Live terminals of up to 460 V on the side of a pump motor need a cover that a fitter can remove with a screwdriver, that keeps out coolant splash and that is earthed. It closes on a 62 × 90 mm base with 5 mm corners and a gasket; from the lid's rim as datum and the base's centre, M4 × 25 screws stand at ±24.5 and ±38.5 mm, passing through 7.4 mm of base and gaskets into threads 9 mm deep, and the six studs reach 22.3 mm up and need 8 mm of air. A 1/2 in conduit enters one short end through a 22.2 mm hole, which must stay shut until the installer opens it; 3,000 a year.

An earthed shell with thin walls points to a metal die casting. A380 with 2 mm walls needs no machining, and draft of 1° outside and 1.7° inside lets it leave the die.

The height of 32.5 mm puts the roof's inside 30.5 mm up, 8.2 mm above the studs. The four corners are cut down to ledges at 10.5 mm. From there a 25 mm screw with its 0.9 mm lock washer still has about 6 mm of thread in the motor frame. The ledges must be kept free of paint, so that the screws earth the lid.

The conduit entry is a knockout centred 15 mm above the rim. A 1.2 mm slit goes right through the wall, and the slug hangs on two tabs of 1.5 × 0.8 mm, which twist off. A slide in the die forms the slit, so no later cut is needed. Left open, the slit would let splash in until the conduit is fitted. So each lid, once painted, gets a 28 mm disc of polyester film with an oil-resistant adhesive over the knockout. The slit is 22.6 mm across on the outside, so the disc laps the wall by 2.7 mm all round, and the installer peels it off before twisting out the slug.

CAD program (CadQuery, mm):

```python
"""Box lid."""

import math
import cadquery as cq

CLEAR = {4: 4.5, 5: 5.5, 6: 6.6}
BOX_W = 62
BOX_L = 90
BOX_R = 5
LID_H = 32.5
LEDGE_H = 10.5
BOX_WALL = 2
LID_DRAFT = 1.7  # inside
LID_SCREWS = [(x, y) for x in (-24.5, 24.5) for y in (-38.5, 38.5)]
KNOCKOUT_D, KNOCKOUT_Z, KNOCKOUT_SLIT, KNOCKOUT_TAB = 22.2, 15, 1.2, (1.5, 0.8)  # for a 1/2 in flexible conduit's elbow and its locknut
BOX_CORNER = 13.5


def box_room(wall):
    """The inside of the terminal box in plan, clear of the four screw corners."""
    return (
        cq.Sketch()
        .rect(BOX_W - 2 * wall, BOX_L - 2 * wall)
        .rarray(BOX_W, BOX_L, 2, 2)
        .rect(2 * BOX_CORNER, 2 * BOX_CORNER, mode="s")
        .reset()
        .vertices("not (>X or <X or >Y or <Y)")
        .fillet(6)
        .reset()
        .vertices(">X or <X or >Y or <Y")
        .fillet(1.5)
        .reset()
    )


def lid_form():
    plan = cq.Sketch().rect(BOX_W, BOX_L).vertices().fillet(BOX_R).reset()
    corner = cq.Sketch().rect(24, 24).vertices().fillet(5).reset()
    corners = (
        cq.Workplane("XY", origin=(0, 0, LID_H))
        .rarray(BOX_W, BOX_L, 2, 2)
        .placeSketch(corner)
        .extrude(LEDGE_H - LID_H, taper=1.5)
    )
    form = cq.Workplane("XY").placeSketch(plan).extrude(LID_H, taper=1).cut(corners)
    form = (
        form.edges()
        .filter(
            lambda e: LEDGE_H + 5 < e.Center().z < LID_H - 5
            and (abs(e.Center().x) > BOX_W / 2 - 1 or abs(e.Center().y) > BOX_L / 2 - 1)
        )
        .fillet(2)
    )
    return form.faces(">Z").edges().fillet(1.5)


room = (
    cq.Workplane("XY")
    .placeSketch(box_room(BOX_WALL))
    .extrude(LID_H - BOX_WALL, taper=LID_DRAFT)
    .faces(">Z")
    .edges()
    .fillet(0.5)
)

# right through the wall; the slug hangs on two tabs and twists out
# a 28 mm film disc, stuck on outside after painting, keeps splash out until then
r, face = KNOCKOUT_D / 2, BOX_L / 2
inside = face - BOX_WALL - KNOCKOUT_Z * math.tan(math.radians(LID_DRAFT))
tabs = cq.Workplane("XY", origin=(0, inside, KNOCKOUT_Z)).box(BOX_W, 2 * KNOCKOUT_TAB[1], KNOCKOUT_TAB[0])
slit = (
    cq.Workplane("XY", origin=(0, 0, KNOCKOUT_Z))
    .polyline([
        (r + 0.2, face),
        (r - KNOCKOUT_SLIT - 0.2, face),
        (r - KNOCKOUT_SLIT, inside - 0.5),
        (r, inside - 0.5),
    ])
    .close()
    .revolve(360, (0, 0, 0), (0, 1, 0))
    .cut(tabs)
)

screw = cq.Solid.makeCone(CLEAR[4] / 2 + 0.6, CLEAR[4] / 2, LEDGE_H)
screws = cq.Workplane("XY").pushPoints(LID_SCREWS).eachpoint(lambda loc: screw.moved(loc))

result = lid_form().cut(room).cut(screws).cut(slit)
```
